Four of these hang a plastic cargo box under an unmanned helicopter, so 80 are needed a year. Each stands on the box's 4 mm roof, which has two 6.6 mm holes 26 mm apart and a backing plate underneath, and bears sideways against an upright 8 mm rack plate, whose lower edge is 1 mm above the roof. The row of roof holes runs parallel to the plate, 15 mm from its face; the plate's own 8.5 mm hole lies midway between them and 12 mm above the roof. The roof is flat for 25 mm either way from that middle. With 120 kg at one end of the box and a pull of 1.6 g, two feet share the load at 950 N each, outdoors and in the wet.

The foot turns a hanging load into a side joint, so a plain block does the job: 44 x 30 x 24 mm, milled from 6061, which needs no paint in the rain. At 44 mm long it stays on the flat of the roof.

The hole in the rack plate calls for an M8 thread in the side face, 21 mm deep. Two M6 threads, 16 mm deep, take the roof screws from below. They stand 13 mm either side of the M8, which leaves 6 mm of metal between the threads.

The load hangs 15 mm inboard of the plate and tries to tip the block: 950 x 15 = 14 N m. The M8 sits at half height, 11 mm above the plate's lower edge, so tipping adds 1.3 kN to it, far below its preload. The 30 mm width puts the roof screws in the middle of the block.

The model, in CadQuery:

```python
"""Box foot."""

import cadquery as cq

THREAD_PITCH = {3: 0.5, 4: 0.7, 5: 0.8, 6: 1, 8: 1.25, 10: 1.5, 12: 1.75, 16: 2, 24: 3}


def drill_size(d, depth):
    """Diameter and depth of the drill that opens a hole."""
    return round(d - THREAD_PITCH[d] + 0.01, 1), depth + 2 * THREAD_PITCH[d]


def tapped_hole(thread_d, thread_depth):
    """Cutter for a tapped hole that enters the work at the origin and runs along +Z."""
    d, depth = drill_size(thread_d, thread_depth)
    section = [
        (0, -1),
        (thread_d / 2, -1),
        (thread_d / 2, thread_depth),
        (d / 2, thread_depth),
        (d / 2, depth),
        (0, depth + 0.3 * d),
    ]
    return cq.Workplane("XZ").polyline(section).close().revolve(360, (0, 0), (0, 1))


FOOT_H = 24
FOOT_W, FOOT_L = 30, 44

bolt_hole = (
    tapped_hole(8, 21)
    .rotate((0, 0, 0), (1, 0, 0), -90)
    .translate((0, -FOOT_W / 2, FOOT_H / 2))
)
screw_hole = tapped_hole(6, 16)

result = (
    cq.Workplane("XY")
    .box(FOOT_L, FOOT_W, FOOT_H, centered=(True, True, False))
    .cut(bolt_hole)
    .cut(screw_hole.translate((-13, 0, 0)))
    .cut(screw_hole.translate((13, 0, 0)))
)
```
